Lower half of a motor's terminal box, 1,500 a year, proof against water jets with its cables fitted. The datum point lies 5 mm above the motor's mounting pad; x points to the cable side.

- Pad: four M5 threads 58 x 22 mm apart and a 36 x 20 mm lead passage, both centred at y = −5. Around the pad the motor stands up to 1 mm higher.
- Cable side: a Pg21 gland, and a signal socket with a 20 mm body and four M2.5 screws on a 19.8 mm square.
- Inside: a terminal board on two M4 screws 64 mm apart, a header on two M4 screws 42 mm apart, and an M5 earth screw on bare metal. A spanner must reach the terminals.
- Lid: sits on a plane 36 mm high at the datum, rising 18 degrees toward the cables, with M5 screws at (−44.5, 44.5) and (41.5, −44.5).

Stay within 110 mm square.

The sloping lid plane suits both sides. The cable wall rises to 51 mm and holds gland and socket side by side, while the terminal side is only about 20 mm high and open to a spanner.

The box is a gravity die casting in A356, 100 mm square, with 4.5 mm walls and a 5 mm floor. The die parts on the sloping rim. The cable wall is at least 8 mm thick, which gives the Pg21 thread, of 1.588 mm pitch, five turns.

A foot of 82 x 46 mm lifts the box 5 mm, clear of the motor around the pad. A groove 1.3 mm deep takes a soft gasket while the metal faces meet. The foot's screws lie inside that groove, so they cannot leak.

Five bosses stand to 15 mm with blind threads. Their faced tops stay unpainted, so the earth screw meets bare aluminium. Two corner posts take the lid's screws outside the cored room.

The part in build123d (millimetres):

```python
"""Box base. The tops of its bosses are faced and kept free of paint; the earth terminal seats on one."""

from math import copysign, cos, radians, sin, tan
from build123d import *

DRAFT = 1
CORE_DRAFT = 2
CAST_FILLET = 3
M5_HOLE = 5.5
M5_THREAD_L = 11.5
BOX = 100
BOX_H = 51
BOX_CORNER = 2
JOINT_H, JOINT_SLOPE = 36, 18
CONNECTOR_H, CONNECTOR_WALL = 25, 8
BOX_WALL, BOX_FLOOR, BOX_FILLET, CONNECTOR_STOCK = 4.5, 5, 1.5, 2
GLAND_Y = -18
GLAND_THREAD = 28.3
SOCKET_Y, SOCKET_HOLE, SOCKET_SCREWS, SOCKET_THREAD_L = 27, 20, 19.8, 5  # M23 flange receptacle
FOOT, FOOT_CORNER, FOOT_H, FOOT_Y, FOOT_SCREWS = (82, 46), 9, 5, -5, (58, 22)
FOOT_GROOVE = (73, 37)
FOOT_GROOVE_CORNER = 5
FOOT_GROOVE_W = 4
PASSAGE = (36, 20)
PASSAGE_CORNER = 6
GASKET_GAP = 1.3
LID_SCREWS = [(-44.5, 44.5), (41.5, -44.5)]
SCALLOP_OUT = 2
SCALLOPS = [(x + copysign(SCALLOP_OUT, x), y + copysign(SCALLOP_OUT, y)) for x, y in LID_SCREWS]
POST_R = 11.5
POST_SPOT_D = 6
BOARD_X, BOARD_SEAT, BOARD_SCREWS, BOSS_D, BOSS_THREAD_L = -32, 15, 64, 11, 9.5
EARTH = (24, -33)
HEADER_AT = (5, 34)
HEADER_SCREWS = 42
UP = (Align.CENTER, Align.CENTER, Align.MIN)
DOWN = (Align.CENTER, Align.CENTER, Align.MAX)


def slope(angle):
    return tan(radians(angle))


def grid(size, centre=(0, 0)):
    return [(centre[0] + i * size[0] / 2, centre[1] + j * size[1] / 2) for i, j in ((1, 1), (-1, 1), (-1, -1), (1, -1))]


def grown(size, corner, by):
    """Width, height and corner radius of a rounded rectangle that is that much larger all round."""
    return size[0] + 2 * by, size[1] + 2 * by, corner + by


def joint_height(x):
    return JOINT_H + x * slope(JOINT_SLOPE)


def joint_plane(lift=0.0):
    """The sloping face between box and lid, or a face that much above it."""
    return Plane(origin=(0, 0, JOINT_H), x_dir=(cos(radians(JOINT_SLOPE)), 0, sin(radians(JOINT_SLOPE))),
                 z_dir=(-sin(radians(JOINT_SLOPE)), 0, cos(radians(JOINT_SLOPE)))).offset(lift)


def plan(x0, x1, half_y, corner, z=0.0, notch=0.0):
    """A rectangle at height z with round corners; notch first scallops it round the lid screws."""
    with BuildSketch(Plane.XY.offset(z)) as outline:
        with Locations(((x0 + x1) / 2, 0)):
            Rectangle(x1 - x0, 2 * half_y)
        if notch:
            with Locations(*[Location(at, 0 if at[0] > 0 else 180) for at in SCALLOPS]):
                Circle(notch, mode=Mode.SUBTRACT)
        fillet(outline.vertices().filter_by(lambda v: min(abs(v.X - x0), abs(v.X - x1), abs(abs(v.Y) - half_y)) < 0.01), corner)
    return outline.sketch


def box_skin(top=BOX_H, foot=FOOT_H):
    """The outside of the box, widest at its rim, with its foot."""
    low, high = BOX / 2 - BOX_H * slope(DRAFT), BOX / 2 + (top - BOX_H) * slope(DRAFT)
    with BuildPart() as skin:
        loft([plan(-low, low + CONNECTOR_STOCK, low, BOX_CORNER), plan(-high, high + CONNECTOR_STOCK, high, BOX_CORNER, top)], ruled=True)
        with BuildSketch():
            with Locations((0, FOOT_Y)):
                RectangleRounded(*FOOT, FOOT_CORNER)
        extrude(amount=-foot, taper=CORE_DRAFT)
        fillet(skin.faces().filter_by(Plane.XY).sort_by(Axis.Z)[1].inner_wires()[0].edges(), BOX_FILLET)
    return skin.part


def box_room(top=BOX_H, stock=0):
    """The cored room in the box, round its corner posts and bosses."""
    def level(z):
        lean = (BOX_H - z) * slope(DRAFT)
        return plan(-BOX / 2 + BOX_WALL + lean, BOX / 2 - CONNECTOR_WALL - lean, BOX / 2 - BOX_WALL - lean, CAST_FILLET, z, POST_R + lean)
    with BuildPart() as room:
        loft([level(BOX_FLOOR), level(top)], ruled=True)
        fillet(room.faces().sort_by(Axis.Z)[0].edges(), BOX_FILLET)
        with Locations(*[(*at, BOX_FLOOR) for at, _ in BOSS_THREADS]):
            height = BOARD_SEAT - BOX_FLOOR
            Cone(BOSS_D / 2 + height * slope(CORE_DRAFT), BOSS_D / 2 - stock * slope(CORE_DRAFT), height + stock, align=UP, mode=Mode.SUBTRACT)
    return room.part


def box_passage(beyond=0):
    """The cored way for the leads, through floor and foot."""
    with BuildPart() as passage:
        with BuildSketch(Plane.XY.offset(BOX_FLOOR)):
            with Locations((0, FOOT_Y)):
                RectangleRounded(PASSAGE[0] + 1, PASSAGE[1] + 1, PASSAGE_CORNER)
        extrude(amount=-BOX_FLOOR - FOOT_H - beyond, taper=CORE_DRAFT)
    return passage.part


BOARD_BOSSES = [(BOARD_X, side * BOARD_SCREWS / 2) for side in (-1, 1)]
HEADER_BOSSES = [(HEADER_AT[0] + side * HEADER_SCREWS / 2, HEADER_AT[1]) for side in (-1, 1)]
BOSS_THREADS = [*[(at, 4) for at in BOARD_BOSSES + HEADER_BOSSES], (EARTH, 5)]
CONNECTOR_X = BOX / 2
CONNECTOR_FACE = Plane(origin=(CONNECTOR_X, 0, CONNECTOR_H), x_dir=(0, 1, 0), z_dir=(1, 0, 0))


def foot_ring(width):
    with BuildSketch() as outline:
        RectangleRounded(*grown(FOOT_GROOVE, FOOT_GROOVE_CORNER, width / 2))
        RectangleRounded(*grown(FOOT_GROOVE, FOOT_GROOVE_CORNER, -width / 2), mode=Mode.SUBTRACT)
    return outline.sketch


def post_top(x):
    """The floor of the spot face round a lid screw's hole."""
    return joint_height(x - POST_SPOT_D / 2) - 0.3


with BuildPart() as base:
    add(box_skin())
    add(box_room(), mode=Mode.SUBTRACT)
    split(bisect_by=joint_plane(), keep=Keep.BOTTOM)
    split(bisect_by=CONNECTOR_FACE, keep=Keep.BOTTOM)
    add(box_passage(), mode=Mode.SUBTRACT)
    with BuildSketch(Plane((0, FOOT_Y, -FOOT_H))):
        add(foot_ring(FOOT_GROOVE_W))
    extrude(amount=GASKET_GAP, mode=Mode.SUBTRACT)
    with Locations(*[(*at, BOX_FLOOR) for at in grid(FOOT_SCREWS, (0, FOOT_Y))]):
        Cylinder(M5_HOLE / 2, FOOT_H + BOX_FLOOR, align=DOWN, mode=Mode.SUBTRACT)
    with Locations(*[(x, y, post_top(x)) for x, y in LID_SCREWS]):
        Cylinder(POST_SPOT_D / 2, POST_SPOT_D, align=UP, mode=Mode.SUBTRACT)
        Cylinder(5 / 2, M5_THREAD_L, align=DOWN, mode=Mode.SUBTRACT)
    for at, thread in BOSS_THREADS:
        with Locations((*at, BOARD_SEAT)):
            Cylinder(thread / 2, BOSS_THREAD_L, align=DOWN, mode=Mode.SUBTRACT)
    with Locations(CONNECTOR_FACE):
        for y, d in ((GLAND_Y, GLAND_THREAD), (SOCKET_Y, SOCKET_HOLE)):
            with Locations((y, 0)):
                Cylinder(d / 2, CONNECTOR_WALL + 1, align=DOWN, mode=Mode.SUBTRACT)
        with Locations(*grid((SOCKET_SCREWS, SOCKET_SCREWS), (SOCKET_Y, 0))):
            Cylinder(2.5 / 2, SOCKET_THREAD_L, align=DOWN, mode=Mode.SUBTRACT)

result = base.part
```
